Until a track roller is bolted to its machine, something must keep each end collar on the shaft. Seals push the collar outward, and a 1 bar air test adds about 350 N.

The shaft is 39.95 mm across with a groove 4 mm wide and 36.3 mm across at its floor. The collar's 40 mm bore has a groove 4 mm wide and 43.7 mm across. With the collar home, the two overlap by 3.7 mm along the axis. The collar is open at the top over 122° of its bore, and the shaft has a flat there too, 12.05 mm above the axis. The part goes in through that opening with the collar already in place.

Someone may turn the loose collar on the shaft by hand; it must still hold. Once fitted, nothing may stand higher than 12 mm above the axis, where the frame bears. Quantity: 40,000 a year.

The part has to enter through the opening and then fill a ring-shaped space, so I use soft wire: annealed C10C, cut straight, driven in at one side and curled by the grooves themselves.

At 3.5 mm it leaves 0.2 mm of the 3.7 mm overlap as play. Sprung out against the floor of the collar's groove, it lies on a 20.1 mm radius, about half in each part.

It spans 240°, a length of 84 mm. The collar's opening uncovers at most 122°, leaving 118° in its groove at any angle. The shaft's flat may uncover another 106°; the last 12°, 4 mm of wire, then sees 350 / (4 × 3.5) = 25 MPa from the air test. Both ends finish below the 12 mm plane.

The ends have 0.5 mm chamfers so that the leading one does not dig into the groove, and the wire is blackened. Driving it round so long an arc needs a shop trial.

The part in FreeCAD (millimetres):

```python
"""Lock wire."""

import math

import FreeCAD as App
import Part
from FreeCAD import Vector

COLLAR_BORE = 40
WIRE_D = 3.5
WIRE_START = 57
WIRE_ARC = 240
WIRE_CHAMFER = 0.5
LOCK_DEPTH = 1.85
WIRE_R = COLLAR_BORE / 2 + LOCK_DEPTH - WIRE_D / 2


def wire_path():
    """The wire as it sits, sprung out against the floor of the collar's groove."""
    angles = [math.radians(WIRE_START + share * WIRE_ARC) for share in (0, 0.5, 1)]
    start, middle, end = [
        Vector(0, WIRE_R * math.sin(a), WIRE_R * math.cos(a)) for a in angles
    ]
    return Part.Arc(start, middle, end).toShape()


path = wire_path()
wire_end = Part.makeCircle(
    WIRE_D / 2,
    path.valueAt(path.FirstParameter),
    path.tangentAt(path.FirstParameter),
)
wire = Part.Wire([path]).makePipeShell([Part.Wire([wire_end])], True, False)
end_edges = [
    edge
    for face in wire.Faces
    if isinstance(face.Surface, Part.Plane)
    for edge in face.Edges
]
wire = wire.makeChamfer(WIRE_CHAMFER, end_edges)

result = wire
Part.show(result)
```
